This is the core of a 200 mm mecanum wheel, which carries its rollers. A robot has two of this hand: 100 a year. Datum is the wheel's middle plane, z outward along the axle.

- Fifteen roller pairs sit with their pins' middles on an 88.5 mm radius, at 45° to the axle. Seen from outside, each pin's outer end leans anticlockwise.
- Each pin turns in two flanged bushes, 8 mm outside and 8 long, whose flanges seat 9 mm either side of its middle. The roller halves begin 6 mm from the middle and are recessed there to 14.4 mm diameter.
- The hub has a 66 mm flange whose face is at z = 15, a 26 mm pilot and six M5 threads on 54 mm. A cover disc at z = 20 shares its screws.
- A 44 mm drive tube reaches in from inside. Stay outboard of z = -40.

A roller sees 110 N, up to 31 mm from its middle, and 71 N of drive along its pin, both at the floor. Wet floors.

Fifteen lugs skewed at 45° would need a mould with many slides or long five-axis milling. Powder-printed PA12 makes them at no extra cost, and 100 a year suits it. Only the bush seats are reamed, in an indexing jig.

Each lug is 10 mm thick, so it fits the 12 mm gap between the roller halves. A 13 mm boss reaches 9 mm each way into their recesses and gives the bushes their length. The worst load bends the lug just inside the boss, 18 mm above the floor, with 110 N × 31 mm + 71 N × 18 mm = 4.7 N m. The section there is about 20 × 10 mm, so the stress is near 14 MPa, which PA12 bears.

The lugs root in a rim 150 mm across, 40 wide and 6 thick. An inner ring of 68 mm bore clears hub and drive tube. A 3 mm face and six ribs join the two, and a 5 mm web is clamped between hub and disc.

CAD program (build123d, mm):

```python
"""Right spider."""

import math
from build123d import *

WHEEL_R = 100
CLEAR = {2.2: 2.5, 2.9: 3.2, 3: 3.4, 4: 4.5, 5: 5.5, 6: 6.6}
EDGE = 0.5  # lead-in chamfer
ROLLERS = 15
ROLLER_R = 11.5
ROLLER_SKEW = 45
ROLLER_CIRCLE = WHEEL_R - ROLLER_R
PIN_D = 6
ROLLER_BUSH = (PIN_D, 8, 8, 12)  # ISO 3547 bush: bore, outside, length, flange
LUG_T, LUG_EYE, LUG_ROOT, BOSS_D, BOSS_REACH = 10, 18, 24, 13, 9
SPIDER_D, SPIDER_W, SPIDER_WALL, SPIDER_WEB, SPIDER_CORE, SPIDER_RIBS = 150, 40, 6, 5, 68, 6
HUB_PILOT = 26
HUB_PCD = 54
HUB_SCREWS = 6
SUB = Mode.SUBTRACT
DOWN = (Align.CENTER, Align.CENTER, Align.MAX)


def bolt_circle(pcd, count, start=0):
    return [at_angle(pcd / 2, start + 360 * k / count) for k in range(count)]


def at_angle(radius, degrees):
    return radius * math.cos(math.radians(degrees)), radius * math.sin(math.radians(degrees))


def drum(d, z0, z1, mode=Mode.ADD):
    with Locations((0, 0, (z0 + z1) / 2)):
        Cylinder(d / 2, abs(z1 - z0), mode=mode)


def slab(width, height, z0, z1, mode=Mode.ADD):
    with Locations((0, 0, (z0 + z1) / 2)):
        Box(width, height, abs(z1 - z0), mode=mode)


def holes(face, spots, d, depth):
    """Holes that go down from a face."""
    with Locations(face), Locations(*spots):
        Cylinder(d / 2, depth, align=DOWN, mode=SUB)


def top(z):
    return Plane.XY.offset(z)


def under(z):
    """The face at z that looks down; x is kept and y turned over."""
    return Plane((0, 0, z), (1, 0, 0), (0, 0, -1))


def turned(*rows):
    """Half section of a turned piece through rows of (diameter, z), or (diameter, z, chamfer)."""
    points, outline = [Vector(row[0] / 2, row[1]) for row in rows], []
    for k, (row, point) in enumerate(zip(rows, points)):
        neighbours = points[k - 1], points[(k + 1) % len(rows)]
        outline += [point + (n - point).normalized() * row[2] for n in neighbours] if len(row) > 2 else [point]
    with BuildSketch(Plane.XZ) as section:
        Polygon(*outline, align=None)
    return section.sketch


def tangent(point, centre, radius, side):
    """Where a line from the point touches a circle; side 1 is to the left as seen from the point."""
    dx, dy = point[0] - centre[0], point[1] - centre[1]
    x, y = at_angle(radius, math.degrees(math.atan2(dy, dx) - side * math.acos(radius / math.hypot(dx, dy))))
    return centre[0] + x, centre[1] + y


def roller_place(k, hand):
    """z is the roller's axis; one pair stands on the floor."""
    return Rot(0, 0, 360 * k / ROLLERS) * Pos(ROLLER_CIRCLE, 0, 0) * Rot(hand * ROLLER_SKEW, 0, 0)


hand = -1

half = SPIDER_W / 2
with BuildPart() as lug:
    with BuildSketch():
        Circle(LUG_EYE / 2)
        root = SPIDER_D / 2 - SPIDER_WALL + 0.5 - ROLLER_CIRCLE
        Polygon((root, -LUG_ROOT / 2), tangent((root, -LUG_ROOT / 2), (0, 0), LUG_EYE / 2, -1),
                tangent((root, LUG_ROOT / 2), (0, 0), LUG_EYE / 2, 1), (root, LUG_ROOT / 2), align=None)
    extrude(amount=LUG_T / 2, both=True)
    drum(BOSS_D, -BOSS_REACH, BOSS_REACH)
    with Locations(top(BOSS_REACH), under(-BOSS_REACH)):
        CounterSinkHole(ROLLER_BUSH[1] / 2, ROLLER_BUSH[1] / 2 + EDGE, BOSS_REACH, 90)
with BuildPart() as wheel:
    rim, core, web = SPIDER_D - 2 * SPIDER_WALL, SPIDER_CORE + 2 * SPIDER_WALL, half - SPIDER_WEB
    revolve(turned((HUB_PILOT + 0.3, half), (SPIDER_D, half, 1), (SPIDER_D, -half, 1), (rim, -half), (rim, web + 2), (core, web + 2),
                   (core, -half), (SPIDER_CORE, -half, 1), (SPIDER_CORE, web), (HUB_PILOT + 0.3, web, EDGE)), Axis.Z)
    with PolarLocations((rim + core) / 4, SPIDER_RIBS):
        slab((rim - core) / 2 + 2, 2.5, -half, half)
    with Locations(*(roller_place(k, hand) for k in range(ROLLERS))):
        add(lug.part)
    holes(top(half), bolt_circle(HUB_PCD, HUB_SCREWS), CLEAR[5], SPIDER_WEB)

result = wheel.part
```
